Inside a robot's upper arm, two leads of 4 and 5 mm pass the shoulder and must be guided there, so that they keep to one known path as the arm swings. The arm is a square tube, 44.8 mm inside with 3 mm walls. Its side wall has a 10 mm hole at mid-height, 4 mm beyond the shoulder axis, and round it four 3.4 mm holes on a 29 mm circle, two of them also at mid-height, reached from outside.

The leads come with their plugs fitted; the largest is 9.6 by 7.4 mm. They should run along the tube about 8 mm from its centre line, on the side of that wall. Allow for a 20 N tug along the tube. Twenty are needed each year, for dry indoor use.

The plug decides the opening. Its diagonal is 12.1 mm, so a 14 mm eye lets it through. Beside the plug 4.7 mm stays free, so both leads can be threaded in ready-made if the 4 mm lead goes first; the 5 mm lead would block the other's plug.

I print the anchor in PA12 as a disc with the eye standing on it; twenty a year justify no tool. The disc is 37 mm across, which covers the 29 mm hole circle and still fits in the tube. It is 7 mm thick, so that 9.5 mm thread-forming screws through the 3 mm wall bite 6.5 mm into 2.3 mm pilots without coming out inside. The eye's centre is 14.5 mm from the wall, which puts the leads 7.9 mm from the tube's centre. Its tab is 6 mm thick and 19 mm wide, and a 20 N tug, even at the top of the eye, bends it with less than 6 MPa. A 10 mm recess, 5 mm deep, continues the tube's hole.

On square rims the leads would chafe as the arm swings, so both rims of the eye are rounded to 1 mm. Between the eye and the disc only 0.5 mm of the tab's face is left, so there the rounding runs out on the disc. The tab's stress still stays below 6 MPa.

CAD program (CadQuery, mm):

```python
"""Cable anchor."""

import cadquery as cq

PILOT = 2.3  # for ST2.9 screws in PA12
SIDE_BORE = 10
SIDE_PCD = 29
ANCHOR_T = 7
ANCHOR_EYE = 14
EYE_ROUND = 1  # radius of the eye's rims, against chafing


def make_cable_anchor():
    """Lies inside the tube's wall; the arm's two leads pass through its eye, plugs first.

    The origin is on the wall's inner face, in the middle of its 10 mm hole; z points into the tube, x along it."""
    part = (
        cq.Workplane("XY")
        .box(6, ANCHOR_EYE + 5, ANCHOR_T + ANCHOR_EYE + 3, centered=(True, True, False))
        .faces(">X")
        .workplane(origin=(0, 0, ANCHOR_T + ANCHOR_EYE / 2 + 0.5))
        .hole(ANCHOR_EYE)
        .edges("%CIRCLE")
        .fillet(EYE_ROUND)  # before the disc is added, so that the rounding runs out on it
    )
    disc = cq.Workplane("XY").circle((SIDE_PCD + 8) / 2).extrude(ANCHOR_T)
    side_bore = cq.Workplane("XY").circle(SIDE_BORE / 2).extrude(ANCHOR_T - 2)
    pilots = (
        cq.Workplane("XY")
        .polarArray(SIDE_PCD / 2, 0, 360, 4)
        .circle(PILOT / 2)
        .extrude(ANCHOR_T)
    )
    return part.union(disc).cut(side_bore).cut(pilots)


result = make_cable_anchor()
```
